In a self-assembly toy, a small wooden deck has to be fixed square between two wooden side plates, by a child with only a screwdriver. This part makes that corner, once on each side. Measure from the line where the plate's outer face meets the level of the deck's top. The plate is 2.5 mm thick, its upper edge lies 0.4 mm below that level, and the deck's edge starts 2.7 mm in. Each has two pilot holes, 5.2 mm apart and 7.6 mm from that line, for 2.3 × 3 mm tapping screws with 4 mm heads; the wood is 2.5 mm thick and the tips mustn't come through. A battery holder stands 0.5 mm above the deck, with openings for the screw heads. Holder and cells weigh 53 g, shared by both sides. 100,000 a year are needed, for dry indoor use.

Screws can't go into the edge of 2.5 mm wood, so an angle over the corner lets all four enter through a face. The gap under the holder allows 0.5 mm, and that same 0.5 mm makes a 3 mm screw end flush in the wood. At that thickness it has to be steel. At 100,000 a year a progressive die pays, with DC01 sheet that takes the tight bend, zinc plated.

Both legs are 10.2 mm long and 10.5 mm wide, with an inside radius of 0.4 mm. Each has two rows of two 2.4 mm holes, at 2.6 and 7.6 mm from the corner. The outer rows take the screws and the inner ones stay empty. The legs are alike, so the child can't fit it wrongly.

Half the weight, 0.26 N at 7.6 mm, is 2 N mm; across a row of holes, where 5.7 mm of width is left, that is below 10 MPa. The outer corners are rounded to 1 mm for fingers.

The model, in FreeCAD:

```python
"""Bracket. Origin in the inside corner; one leg lies along y and one stands along z.
Drawn upside down: once fitted, the leg along y lies on the deck and the other hangs down the plate's outer face."""

import math

import FreeCAD as App
import Part
from FreeCAD import Vector

BRACKET_T, BRACKET_R, BRACKET_W, BRACKET_LEG, BRACKET_CORNER = 0.5, 0.4, 10.5, 10.2, 1
BRACKET_HOLE, BRACKET_PITCH, BRACKET_ROWS = 2.4, 5.2, (2.6, 7.6)


def at(y, z):
    return Vector(-BRACKET_W / 2, y, z)


inner_mid = BRACKET_R - BRACKET_R * math.sqrt(0.5)
outer_mid = BRACKET_R - (BRACKET_R + BRACKET_T) * math.sqrt(0.5)
section = Part.Wire([
    Part.Arc(at(BRACKET_R, -BRACKET_T), at(outer_mid, outer_mid), at(-BRACKET_T, BRACKET_R)).toShape(),
    Part.LineSegment(at(-BRACKET_T, BRACKET_R), at(-BRACKET_T, BRACKET_LEG)).toShape(),
    Part.LineSegment(at(-BRACKET_T, BRACKET_LEG), at(0, BRACKET_LEG)).toShape(),
    Part.LineSegment(at(0, BRACKET_LEG), at(0, BRACKET_R)).toShape(),
    Part.Arc(at(0, BRACKET_R), at(inner_mid, inner_mid), at(BRACKET_R, 0)).toShape(),
    Part.LineSegment(at(BRACKET_R, 0), at(BRACKET_LEG, 0)).toShape(),
    Part.LineSegment(at(BRACKET_LEG, 0), at(BRACKET_LEG, -BRACKET_T)).toShape(),
    Part.LineSegment(at(BRACKET_LEG, -BRACKET_T), at(BRACKET_R, -BRACKET_T)).toShape(),
])
bracket = Part.Face(section).extrude(Vector(BRACKET_W, 0, 0))

# The short edges across the thickness, at the free end of each leg
corners = [e for e in bracket.Edges if abs(e.Length - BRACKET_T) < 1e-6]
bracket = bracket.makeFillet(BRACKET_CORNER, corners)

holes = []
for row in BRACKET_ROWS:
    for x in (-BRACKET_PITCH / 2, BRACKET_PITCH / 2):
        holes.append(Part.makeCylinder(BRACKET_HOLE / 2, 2 * BRACKET_T, Vector(x, row, -BRACKET_T), Vector(0, 0, 1)))
        holes.append(Part.makeCylinder(BRACKET_HOLE / 2, 2 * BRACKET_T, Vector(x, -BRACKET_T, row), Vector(0, 1, 0)))
bracket = bracket.cut(holes)

result = bracket
Part.show(result)
```
